A robot's cable conduit is held between two acetal blocks. This piece goes on top of the upper block, under the screw heads.

- The block's top is 70 × 110 mm with 8 mm corner radii.
- Four M6 screws pass through at ±26 mm across and ±25 mm along, from the block's middle.
- Each screw has a 10 mm head and is tightened to about 4 kN. The acetal must not creep away under it; it yields near 65 MPa.
- The conduit tugs and bends with every cycle, for years.
- Fitters reach past it, so there can be no sharp edges or overhang.
- Indoor air, some oil.
- Four to a robot, 400 a year.

A bare M6 head bears on only 44 mm² of acetal: 4 kN would press it with 90 MPa, and the joint would go slack. A 3 mm steel plate spreads each head to about 16 mm across at 45°, which makes 167 mm² and 24 MPa.

The plate has the block's own outline, 70 × 110 mm with 8 mm corners, so nothing overhangs and all four screws share one piece. The holes are 6.6 mm, free for M6.

A flat shape with round holes suits laser cutting from sheet steel DC01, with no tool to pay for. Tumbling rounds the edges and powder coating keeps rust off.

CAD program (build123d, mm):

```python
"""Clamp plate."""

import math
from build123d import *

PITCH = {3: 0.5, 4: 0.7, 5: 0.8, 6: 1, 8: 1.25, 10: 1.5, 12: 1.75, 16: 2, 20: 2.5}
CORE = {3: 2.5, 4: 3.3, 5: 4.2, 6: 5, 8: 6.8, 10: 8.5, 12: 10.2, 16: 14, 20: 17.5}
CLEAR = {3: 3.4, 4: 4.5, 5: 5.5, 6: 6.6, 8: 9, 10: 11, 12: 13.5, 16: 18, 20: 22}
DRILL_POINT = 140


def corners(u, v, u0=0, v0=0):
    return [(u0 + a * u, v0 + b * v) for a in (-1, 1) for b in (-1, 1)]


def core_of(holes):
    """The drill that goes first, and how deep its full diameter runs."""
    if holes.tap:
        return CORE[holes.tap], holes.depth + 3 * PITCH[holes.tap] * holes.blind
    return holes.d - 0.2 * holes.ream, holes.depth + 1.5 * (holes.ream and holes.blind)


def point_of(d, angle=DRILL_POINT):
    return d / 2 / math.tan(math.radians(angle / 2))


def outline(points):
    """A face from corners (u, v) or (u, v, radius)."""
    with BuildSketch() as sketch:
        with BuildLine():
            Polyline(*[p[:2] for p in points], close=True)
        make_face()
        for u, v, radius in [p for p in points if len(p) > 2]:
            fillet(sketch.vertices().sort_by_distance((u, v, 0))[0], radius)
    face = sketch.face()
    return face if face.normal_at().Z > 0 else -face


def spun(points):
    """The solid of a half section (r, z) or (r, z, radius) about z."""
    return Solid.revolve(Plane.XZ * outline(points), 360, Axis.Z)


def rectangle(u0, u1, v0, v1, radius=0):
    return outline([(u, v, radius) if radius else (u, v) for u, v in ((u0, v0), (u1, v0), (u1, v1), (u0, v1))])


def raised(face, z0, z1, mode=Mode.ADD, taper=0):
    """Extrudes an outline (x, y) from z0 to z1."""
    extrude(Pos(0, 0, z0) * face, z1 - z0, taper=taper, mode=mode)


def drill(*patterns):
    for holes in patterns:
        r, (core, deep) = holes.d / 2, core_of(holes)
        mouth = [(r, 0)]
        if holes.bore:
            mouth = [(holes.bore[0] / 2, 0), (holes.bore[0] / 2, -holes.bore[1]), (r, -holes.bore[1])]
        if holes.sink:
            mouth = [(holes.sink / 2, 0), (r, r - holes.sink / 2)]
        step = [(core / 2, -holes.depth), (core / 2, -deep)] if deep > holes.depth else []
        tip = -deep - point_of(core, holes.point) * holes.blind
        with Locations(*holes.at):
            add(spun([(0, 0), *mouth, (r, -holes.depth), *step, (0, tip)]), mode=Mode.SUBTRACT)


def plate(face, thickness, *holes):
    """A flat blank that lies on z = 0."""
    with BuildPart() as piece:
        raised(face, 0, thickness)
        drill(*holes)
    return piece.part


def centred(length, width, corner=0):
    return rectangle(-length / 2, length / 2, -width / 2, width / 2, corner)


def pierced(face, *groups):
    """The face with round holes; a group is a diameter and its centres."""
    with BuildSketch() as sketch:
        add(face)
        for d, points in groups:
            with Locations(*points):
                Circle(d / 2, mode=Mode.SUBTRACT)
    return sketch.face()


CLAMP_LENGTH = 110
CLAMP_WIDTH = 70
CLAMP_SCREWS = corners(26, 25)
CLAMP_CORNER, CLAMP_PLATE_T = 8, 3

result = plate(pierced(centred(CLAMP_WIDTH, CLAMP_LENGTH, CLAMP_CORNER), (CLEAR[6], CLAMP_SCREWS)), CLAMP_PLATE_T)
```
